The rear end of a hydraulic motor has to be closed by a part whose inner face is also a running face for a hardened rotor with only 0.03 mm of end play. Seven M8 flange bolts on an 82 mm circle clamp it to a 104 mm ring, each on a sealing washer 14 mm across and 1 mm thick; a 94 x 2 mm O-ring seals the joint, and leakage must find its way to the bolt holes. A G1/4 drain plug, reaching 12 mm in from the outer face, goes in on the axis and must not touch what moves inside. It sees up to 200 bar, for 5,000 motors a year.

Stiffness sets the thickness, because any bulge adds to the 0.03 mm of end play. Taken as a disc clamped at the bolt circle with 200 bar all over it, 13 mm of steel bows by about 0.02 mm; 10 mm would bow by more than twice that. At 13 mm the plug also ends 1 mm short of the inner face.

The rotor slides on it, so it is 42CrMo4, turned from bar, drilled and tapped, then hardened and ground flat. Apart from the drain, nothing breaks the face where the rotor runs.

Further out lie the O-ring groove, 1.5 mm deep, and a shallow ring through the bolt holes that collects leakage. Outside, each bolt has a 15 mm seat, 1 mm deep, which centres its sealing washer. The diameter is 102 mm, just beyond the groove.

The part in build123d (millimetres):

```python
"""End cover."""

from build123d import *

CHAMBERS = 7
FRONT = -90  # direction of the first bolt hole
COVER_D, COVER_T, COVER_EDGE = 102, 13, 1.2
EDGE = 0.5
BOLT_CIRCLE = 82
BOLT_HOLE = 8.5
BOLT_SEAT_D = 15
BOLT_SEAT_H = 1
RING_GROOVE_D, RING_GROOVE_W, RING_GROOVE_H = 98.4, 2.7, 1.5
BLEED_D, BLEED_W, BLEED_H = 88.5, 2.5, 1  # a ring through the bolt holes leads leakage from each joint to the case
DRAIN_D = 13.157
UP = (Align.CENTER, Align.CENTER, Align.MIN)


def seven(circle, start=FRONT):
    return PolarLocations(circle / 2, CHAMBERS, start)


def turned(*points, mode=Mode.ADD):
    """Revolves an outline of (radius, z) about z."""
    with BuildSketch(Plane.XZ, mode=Mode.PRIVATE) as section:
        Polygon(*points, align=None)
    return revolve(section.sketch, Axis.Z, mode=mode)


def joint_grooves(face):
    """The O-ring groove and the bleed ring, in the joint face at that height."""
    for outside, width, depth in ((RING_GROOVE_D, RING_GROOVE_W, RING_GROOVE_H), (BLEED_D, BLEED_W, BLEED_H)):
        inner, outer = outside / 2 - width, outside / 2
        turned((inner, face - depth), (outer, face - depth), (outer, face + depth), (inner, face + depth), mode=Mode.SUBTRACT)


with BuildPart() as cover:
    Cylinder(COVER_D / 2, COVER_T, align=UP)
    chamfer(cover.edges().sort_by(Axis.Z)[-1], EDGE)
    chamfer(cover.edges().sort_by(Axis.Z)[0], COVER_EDGE)
    Hole(DRAIN_D / 2)
    with seven(BOLT_CIRCLE), Locations(Rot(180, 0, 0)):
        CounterBoreHole(BOLT_HOLE / 2, BOLT_SEAT_D / 2, BOLT_SEAT_H)
    joint_grooves(COVER_T)

result = cover.part
```
